Inside a micro servo, the output gear needs a lower bearing level with its teeth. z counts from the servo's base, y from its centre.

- Output gear at y 5.3: wheel underside z 20.6, hub 3.2 mm, in a ring groove 5.6 mm across that ends at z 23.85. Side load 52 N at stall; the gear swings 200°.
- Below it on the same axis: a wheel 9.88 across, top z 17.9, and its pinion, 3.56 across, up to z 20.6.
- At y −0.5: a wheel 9.22 across, z 18.2 to 20.3.
- Top cover, entered from below: room 10.2 wide at z 16.2, narrowing upward 0.5° a side; ledges at z 20.3 beyond x ±4.5; rib faces at y 1.85; screw bosses of 1.25 radius at x ±4.65, y 10.15.
- Middle case: rim top z 16.7, x ±4.45 to ±5.05, broken at y −2.9 to 1.9 and 2.9 to 7.7.

Humid air; 1,000,000 a year.

The only free height lies between two wheels, so the part is a 1.9 mm plate at z 18.4 to 20.3 with a boss that rises into the output gear's groove.

The boss has a 3.3 mm bore, 2.2 mm long after its chamfers, which bears 52 / (3.2 × 2.2) = 7.4 MPa. Its wall is 0.95 mm thick. The plate is cut away 0.2 mm clear of the pinion and the neighbouring wheel, and the bearing closes to a full ring above them.

It is injection moulded in PA6. The edges follow the cover's draft and are 0.03 mm tight a side, so the cover's walls and screw bosses take the side load. A 0.2 mm chamfer starts the press.

Four 0.7 mm legs reach down past the lower wheel and end 0.15 mm above the middle case's rim. If the press relaxes, they stop the plate from sinking onto the gears.

The part in FreeCAD (millimetres):

```python
"""Bearing bridge. The output gear's lower bearing. The cover's walls and screw bosses take its side load."""

import math

import FreeCAD as App
import Part
from FreeCAD import Vector

UPPER_SEAM = 16.2
DRAFT = 0.5
INSIDE_R = 0.25
LIP_H = 0.5
GEAR_DECK = 15.3
GEAR_ROOM_W = 10.2
SLACK = 0.15  # between the legs and the middle case's rim, so that the case always closes
OUTPUT_Y, PIN_Y = 5.3, -0.5
SCREW_X, SCREW_Y = 4.65, 10.15
THREAD_BOSS_R = 1.25
SECOND_PINION, THIRD_WHEEL = (9, 0.3, 22.5, 0.6, 3.56, 2.32), (29, 0.3, 22.5, -0.25, 9.22, 7.94)
JOURNAL_PLAY = 0.1
WHEEL_GAP = 0.3
LEAD_IN = 0.3
FIRST_FACE = 0.7
SECOND_FACE = 1.4
THIRD_FACE = 2.1
FIRST_Z = GEAR_DECK + 0.2
SECOND_Z = FIRST_Z + FIRST_FACE + WHEEL_GAP
THIRD_Z = SECOND_Z + SECOND_FACE + WHEEL_GAP
OUTPUT_Z = THIRD_Z + THIRD_FACE + WHEEL_GAP
CORING_INNER_R = 1.6
BRIDGE_T, BRIDGE_FRONT, BRIDGE_BACK, BRIDGE_BOSS_R, BRIDGE_BOSS_H = 1.9, 1.85, 10.0, 2.6, 3.1
BRIDGE_TOP = OUTPUT_Z - WHEEL_GAP
BRIDGE_Z = BRIDGE_TOP - BRIDGE_T
LOWER_BEARING_D = 2 * CORING_INNER_R + JOURNAL_PLAY
BRIDGE_TIGHT, BRIDGE_LEAD_IN, TIP_GAP = 0.03, 0.2, 0.2  # the press and the room round the gears' tips are a side
BRIDGE_LEG_D, BRIDGE_LEG_X, BRIDGE_LEG_PITCH = 0.7, 4.65, 6.0


def prism(points, direction):
    """The polygon through the points, extruded."""
    return Part.Face(Part.makePolygon(points + points[:1])).extrude(direction)


def inset(z):
    """How far the draft has brought the walls of the gear room in at height z."""
    return (z - UPPER_SEAM) * math.tan(math.radians(DRAFT))


def tip_radius(toothing):
    return toothing[4] / 2


def mouth(d, size, at, way=1):
    """The cone that chamfers the mouth of a hole; way is 1 where the hole runs upward from it."""
    return Part.makeCone(d / 2 + size, d / 2 - 0.1, size + 0.1, at, Vector(0, 0, way))


front, top, foot = BRIDGE_FRONT - BRIDGE_TIGHT, BRIDGE_TOP + BRIDGE_BOSS_H, UPPER_SEAM + LIP_H + SLACK
pinion_r = tip_radius(SECOND_PINION) + TIP_GAP

# The plate follows the draft of the gear room.
low_x = GEAR_ROOM_W / 2 + BRIDGE_TIGHT - inset(BRIDGE_Z)
high_x = GEAR_ROOM_W / 2 + BRIDGE_TIGHT - inset(BRIDGE_TOP)
bridge = prism(
    [
        Vector(-low_x, front, BRIDGE_Z),
        Vector(low_x, front, BRIDGE_Z),
        Vector(high_x, front, BRIDGE_TOP),
        Vector(-high_x, front, BRIDGE_TOP),
    ],
    Vector(0, BRIDGE_BACK - front, 0),
)

# Each back corner is rounded about its screw and runs straight out to the side wall.
low_r = THREAD_BOSS_R - BRIDGE_TIGHT + inset(BRIDGE_Z)
high_r = THREAD_BOSS_R - BRIDGE_TIGHT + inset(BRIDGE_TOP)
screw = Vector(SCREW_X, SCREW_Y, BRIDGE_Z)
corner = Part.makeCone(low_r, high_r, BRIDGE_T, screw, Vector(0, 0, 1), 90)
corner.rotate(screw, Vector(0, 0, 1), 180)
corner = corner.fuse(
    prism(
        [
            Vector(SCREW_X, SCREW_Y - low_r, BRIDGE_Z),
            Vector(SCREW_X, SCREW_Y, BRIDGE_Z),
            Vector(SCREW_X, SCREW_Y, BRIDGE_TOP),
            Vector(SCREW_X, SCREW_Y - high_r, BRIDGE_TOP),
        ],
        Vector(1, 0, 0),
    )
)
bridge = bridge.cut(corner).cut(corner.mirror(Vector(0, 0, 0), Vector(1, 0, 0))).removeSplitter()
rim = [e for e in bridge.Edges if abs(e.CenterOfMass.z - BRIDGE_TOP) < 1e-4]
bridge = bridge.makeChamfer(BRIDGE_LEAD_IN, rim)

# Boss and bearing bore.
bridge = bridge.fuse(Part.makeCylinder(BRIDGE_BOSS_R, BRIDGE_BOSS_H, Vector(0, OUTPUT_Y, BRIDGE_TOP))).removeSplitter()
boss_foot = [
    e
    for e in bridge.Edges
    if isinstance(e.Curve, Part.Circle)
    and abs(e.Curve.Radius - BRIDGE_BOSS_R) < 1e-4
    and abs(e.CenterOfMass.z - BRIDGE_TOP) < 1e-4
]
bridge = bridge.makeFillet(INSIDE_R, boss_foot)
bridge = bridge.cut(Part.makeCylinder(LOWER_BEARING_D / 2, top - BRIDGE_Z + 2, Vector(0, OUTPUT_Y, BRIDGE_Z - 1)))
bridge = bridge.cut(mouth(LOWER_BEARING_D, LEAD_IN, Vector(0, OUTPUT_Y, top), -1))

# Room for the second pinion and the third wheel; the bearing closes to a full ring above them.
bridge = bridge.cut(Part.makeCylinder(pinion_r, OUTPUT_Z - BRIDGE_Z, Vector(0, OUTPUT_Y, BRIDGE_Z)))
bridge = bridge.cut(mouth(LOWER_BEARING_D, pinion_r - LOWER_BEARING_D / 2, Vector(0, OUTPUT_Y, OUTPUT_Z)))
bridge = bridge.cut(
    Part.makeCylinder(tip_radius(THIRD_WHEEL) + TIP_GAP, OUTPUT_Z - BRIDGE_Z, Vector(0, PIN_Y, BRIDGE_Z))
)

# Four legs end just over the rim of the middle case, which backs the bridge.
legs = [
    Part.makeCylinder(BRIDGE_LEG_D / 2, BRIDGE_Z - foot, Vector(x, OUTPUT_Y + y, foot))
    for x in (-BRIDGE_LEG_X, BRIDGE_LEG_X)
    for y in (-BRIDGE_LEG_PITCH / 2, BRIDGE_LEG_PITCH / 2)
]
result = bridge.multiFuse(legs).removeSplitter()
Part.show(result)
```
